Design the closing cover for the underside of a small servo. It keeps the circuit board and motor in place and helps to grip the lead. It works in the dry; 100,000 are needed a year.

Heights are measured down from the seam with the case above, positions from the case's middle, with +x toward the lead.
- Case: 29 x 13 mm outside, 0.8 mm walls.
- Four 1.4 mm screws at (±12.95, ±4.95), heads 2.5 mm across and 0.8 high, not to stand out below.
- Board: underside 0.3 mm down. Ribs press on it from above at x = 1.5 and 9.8, near both long edges, where it is free from y = 5.0 to 5.6.
- Motor: centred at x = -3.4, end face 1.6 mm down, solder tags to 2.3 mm, wires looped under the board to 2.5 mm. A 1.5 mm foam pad must press it upward.
- Rubber grommet in the +x wall: neck 5 x 2.7 mm, centred 0.9 mm down, to be squeezed. Its inner flange, 6 x 3.3 mm and 0.8 thick, lies against the inside of the wall.
- Room below the seam: 6 mm.

The grommet's inner flange sets the depth. It reaches 0.9 + 3.3 / 2 = 2.55 mm below the seam, so the floor's inner face lies at 2.6 mm, clear of the motor's wires by 0.1 mm and of its tags by 0.3 mm, and a 0.8 mm floor makes the cover 3.4 mm high. The foam pad then has 1.0 mm of space and is squeezed by 0.5 mm, which pushes the motor up.

The cover is moulded in glass-filled nylon, with everything open along one direction so that the mould needs no slide. Nylon shrinks onto the core, and straight inner walls, posts, tongues and screw holes would drag on it; they need about 0.5 degrees of draft, or 0.02 mm over the 2.6 mm depth. They have it, and so do the screw recesses and the grommet's notch. The screw holes widen toward the seam, so the draft takes none of the screws' play. Corner recesses 0.8 mm deep take the screw heads flush, and a wall of about 0.7 mm, thinning to 0.5 mm at its rounded corner, is carried round them inside.

Four posts rise to the board's underside, opposite the ribs, and hold it without screws. They touch it without squeezing, so a 0.8 mm board that is 0.08 mm thin, as the usual 10% allows, has that much play. Three tongues, about 0.5 mm thick, enter the case by 0.8 mm. They locate the cover sideways near its -x end and stop it toward -x; toward the lead, and at the lead's end, only the screws hold it, with 0.1 mm of play round each in the cover.

The grommet's notch is 4.8 mm wide and, with the case's share, 2.4 mm high. That is smaller than the neck, so closing the cover squeezes the rubber. Inside, the walls round the screw recesses press the flange's lower corners in by about 0.12 mm, which rubber allows.

The model, in CadQuery:

```python
"""Bottom cover. Tray with the four corner recesses for the screw heads.
Heights run up from the underside at z = 0; the seam is at z = 3.4."""

import math

import cadquery as cq

SIDES = (1, -1)
case_l, case_w, case_r = 29, 13, 1.3
low_seam = 3.4
wall = 0.8
cover_draft = 1
inner_draft, inner_slope = 0.5, 0.0087  # in degrees, and the same in mm per mm of depth
seam_break, edge_r, inside_r = 0.1, 0.25, 0.3
screw_x, screw_y = 12.95, 4.95
screw_head_h = 0.8
screw_hole_d = 1.6
screw_boss_r = 1.6
notch_x, notch_y, notch_r = 11.6, 3.6, 0.8
lip_h = 0.8
lip_play = 0.03
side_tongue_l, end_tongue_l, tongue_t = 3, 4, 0.5
board_z = 3.1
board_rests, rest_l, rest_y = (1.5, 9.8), 0.8, 5.0
lead_z = 2.5
grommet_notch = (4.8, 2.4)
corners = [(sx * screw_x, sy * screw_y) for sx in SIDES for sy in SIDES]


def level(z):
    return cq.Workplane("XY", origin=(0, 0, z))


def room_plan(z, boss_r=screw_boss_r):
    """The room inside the walls at height z, less the four screw bosses, drawn in by the draft."""
    lean = (low_seam - z) * inner_slope
    boss = 4 * boss_r + 2 * lean
    outer = ">X or <X or >Y or <Y"
    return (
        cq.Sketch()
        .rect(case_l - 2 * (wall + lean), case_w - 2 * (wall + lean))
        .rarray(2 * (screw_x + boss_r), 2 * (screw_y + boss_r), 2, 2)
        .rect(boss, boss, mode="s")
        .reset()
        .vertices(f"not ({outer})")
        .fillet(boss_r + lean)
        .reset()
        .vertices(outer)
        .fillet(inside_r)
        .reset()
    )


inner_y = case_w / 2 - wall
case_plan = cq.Sketch().rect(case_l, case_w).vertices().fillet(case_r).reset()
cover = (
    level(low_seam)
    .placeSketch(case_plan)
    .extrude(-low_seam, taper=cover_draft)
    .faces("<Z")
    .edges()
    .fillet(edge_r)
    .faces(">Z")
    .edges()
    .chamfer(seam_break)
)

notches = (
    cq.Sketch()
    .rarray(2 * (notch_x + case_r * 2), 2 * (notch_y + case_r * 2), 2, 2)
    .rect(case_r * 4, case_r * 4)
    .reset()
    .vertices()
    .fillet(notch_r)
    .reset()
)
cover = cover.cut(level(0).placeSketch(notches).extrude(screw_head_h, taper=inner_draft))

# Hollow, with the wall carried round the recesses; the room narrows from the seam to the floor
for z0, z1, boss_r in (
    (screw_head_h + wall, low_seam, screw_boss_r),
    (wall, screw_head_h + wall, screw_x - notch_x + wall - seam_break),
):
    room = (
        level(z0)
        .placeSketch(room_plan(z0, boss_r), room_plan(z1, boss_r).moved(cq.Location((0, 0, z1 - z0))))
        .loft(ruled=True)
    )
    cover = cover.cut(room)

# Tongues that enter the middle case, and posts that hold the board against its ribs.
# Below the seam both are sunk in the wall, so that their draft leaves no slit behind them
root_h = low_seam - wall
root_spread = root_h * math.tan(math.radians(inner_draft))
for z, height, play, spread in (
    (wall, root_h, -wall / 2, root_spread),
    (low_seam, lip_h, lip_play, 0),
):
    side_x = screw_boss_r + 2 * inside_r - screw_x + side_tongue_l / 2
    side_y = inner_y - (tongue_t + play) / 2
    end_x = wall + (tongue_t + play - case_l) / 2
    thickness = tongue_t - play + 2 * spread
    tongues = (
        level(z)
        .pushPoints([(side_x, side * side_y) for side in SIDES])
        .rect(side_tongue_l + 2 * spread, thickness)
        .pushPoints([(end_x, 0)])
        .rect(thickness, end_tongue_l + 2 * spread)
        .extrude(height, taper=inner_draft)
    )
    cover = cover.union(tongues)

rests = (
    level(wall)
    .pushPoints([(x, side * (rest_y + inner_y + wall / 2) / 2) for x in board_rests for side in SIDES])
    .rect(rest_l, inner_y + wall / 2 - rest_y)
    .extrude(board_z - wall, taper=inner_draft)
)
cover = cover.union(rests)

screw_hole = cq.Solid.makeCone(screw_hole_d / 2, screw_hole_d / 2 + low_seam * inner_slope, low_seam)
cover = cover.cut(level(0).pushPoints(corners).eachpoint(lambda loc: screw_hole.moved(loc)))

grommet_cut = (
    level(low_seam)
    .center(case_l / 2, 0)
    .rect(4 * wall, grommet_notch[0])
    .extrude(lead_z - grommet_notch[1] / 2 - low_seam, taper=inner_draft)
)
result = cover.cut(grommet_cut)
```
